Where a drone arm's wires leave its hollow root, something must hold them, so that folding the arm doesn't tug at the plugs behind.

The root's mouth is a rectangle 37 mm wide and 15 mm high inside, with 1.5 mm corner radii. From its centre, two power wires of 3 mm pass at 2.5 mm left and right, and a 2.2 mm signal lead at 7.5 mm to the right, all 4.5 mm below centre. The wires already carry their plugs when this part goes on. It goes in by hand from the open end and must stay there under vibration. No more than 5 mm of depth is free before the wires start to bend. Thirty a year, used outdoors in dry weather.

Wires with plugs on can't be threaded through holes, so the part has to open. I cut it from 3 mm EPDM sheet by laser. Each hole is 0.3 mm smaller than its wire, so 2.7 mm or 1.9 mm, and has a 0.5 mm slit down to the lower edge. The rubber slips over the wires from the side.

The outline is 38 x 16 mm, 1 mm larger each way than the mouth. Pushing it in narrows the slits and presses the rubber on the wires, and the same squeeze holds the grip in the root. It needs no screw or glue, and comes out again for repairs. Between the holes for the two power wires 2.3 mm of rubber remains.

The slits needn't shut. The three take 1.5 mm together, and the mouth is only 1 mm narrower than the rubber, so its width alone leaves 0.5 mm of them open, but they lie below the wires. Level with the wires' centres there is no gap. Holes of the wires' own diameters would leave 29.8 mm of rubber there to take the whole 1 mm, a squeeze of only 3.4%. The smaller holes leave 30.7 mm, and the wires, 8.2 mm together, leave it 28.8 mm of the mouth: a squeeze of 6.2%. On the first arm I'd still mark the wires at the grip and fold the arm. If a mark moves, the holes must be smaller still.

The part in build123d (millimetres):

```python
"""Cord grip. Slit, so that it slips over the wires. The root's mouth presses it on them.

The mouth's centre is at x = 0, y = 10; y = 0 is level with the root's underside, 2.5 below the mouth."""

from build123d import *

FRAME_R = 120
FRAME_GAP = 20
ROOT_ROWS = [(93, 42), (FRAME_R, 46)]  # radius, width
ROOT_WALL = 2.5
EDGE_R = 1.5
GRIP_T, GRIP_WIRE_Z, GRIP_SIGNAL_Y, GRIP_SQUEEZE, GRIP_SLIT = 3, 5.5, 7.5, 1, 0.5  # cord grip in the root's mouth
GRIP_BITE = 0.3  # each hole is that much smaller than its wire
ARM_WIRE = 3
SHEATHED = 2.2
XT30 = (10.2, 5.2, 10, 5)
CUT = Mode.SUBTRACT

wires = [(-XT30[3] / 2, ARM_WIRE), (XT30[3] / 2, ARM_WIRE), (GRIP_SIGNAL_Y, SHEATHED)]
with BuildPart() as grip:
    with BuildSketch():
        with Locations((0, FRAME_GAP / 2)):
            RectangleRounded(ROOT_ROWS[0][1] - 2 * ROOT_WALL + GRIP_SQUEEZE, FRAME_GAP - 2 * ROOT_WALL + GRIP_SQUEEZE, EDGE_R)
        for y, d in wires:
            with Locations((y, GRIP_WIRE_Z)):
                Circle((d - GRIP_BITE) / 2, mode=CUT)
                Rectangle(GRIP_SLIT, GRIP_WIRE_Z, align=(Align.CENTER, Align.MAX), mode=CUT)
    extrude(amount=GRIP_T)

result = grip.part
```
